The vehicle's front end needs a plate that takes the knocks. It bolts flat onto a 25 mm end plate, 690 mm wide, that leans forward by 13.5°. All sizes here lie in that leaning plane, from the middle of your plate's foot.

The end plate has M12 threads at (±150, 75), (±250, 250) and (±250, 360), and a 30 mm hole at (0, 75). A camera on an M20 × 1.5 stem, 45 mm long, screws into your plate there. From 180 mm up, a thin sheet-metal nose lies flat on your front face. Its sides widen evenly, from 450 mm off the middle at foot level to 480 mm at 833 mm up. Near the foot, a steered tyre comes to about 540 mm from the middle.

The vehicle may push with 60 kN head-on, and its free edges get blows of 10 kN. Twelve a year.

Head-on, the end plate backs this piece and 60 kN is harmless. The free edges decide: they stand 105 mm beyond the end plate at the foot and 119 mm at the top. A 10 kN blow at the top gives 1.2 kNm. From the corner it can spread only downward, at 45° over about 120 mm of height. There 15 mm plate has 4.5 cm³ and sees about 270 MPa, a quarter under the 355 MPa at which S355 yields.

The outline is 900 mm wide at the foot and 400 mm high. Its sides follow the nose's taper, so both edges line up, and the foot leaves about 90 mm to the steered tyre.

All six M12 holes are countersunk. Four of them lie under the nose sheet, which could not lie flat on screw heads, and flush heads in the other two don't catch on rubble.

The camera's M20 × 1.5 thread is cut straight into the plate, so it needs no nut behind. The piece is laser-cut, tapped, countersunk and painted, and can be replaced after a crash.

CAD program (CadQuery, mm):

```python
"""Bumper plate."""

import math
import cadquery as cq


def cos(a):
    return math.cos(math.radians(a))


def both(*values):
    return [s * v for v in values for s in (-1, 1)]


def grid(xs, ys):
    return [(x, y) for x in xs for y in ys]


FOOT_Z = 520
FOOT_HALF = 450
LEAN = 13.5
BROW_Z = 1330
BROW_HALF = 480
BUMPER_T = 15
BUMPER_H = 400
BUMPER_SCREWS = grid(both(150), [75]) + grid(both(250), [250, 360])
CAMERA_UP = 75
CLEAR = {4: 4.5, 5: 5.5, 6: 6.6, 8: 9, 10: 11, 12: 13.5, 16: 17.5, 20: 22}
SINK = 2.24  # a countersink's diameter over its screw's


def slope(z):
    """How far up the nose's face height z is."""
    return (z - FOOT_Z) / cos(LEAN)


def nose_half(up):
    return FOOT_HALF + (BROW_HALF - FOOT_HALF) * up / slope(BROW_Z)


def mirrored(half):
    """A whole outline from its right half."""
    return [*half, *[(-x, y) for x, y in reversed(half) if x]]


result = (
    cq.Workplane("XY")
    .polyline(mirrored([(FOOT_HALF, 0), (nose_half(BUMPER_H), BUMPER_H)]))
    .close()
    .extrude(BUMPER_T)
    .edges("|Z")
    .fillet(8)
    .faces(">Z")
    .workplane(origin=(0, 0, 0))
    .pushPoints(BUMPER_SCREWS)
    .cskHole(CLEAR[12], SINK * 12, 90)
    .pushPoints([(0, CAMERA_UP)])
    .hole(20)
)
```
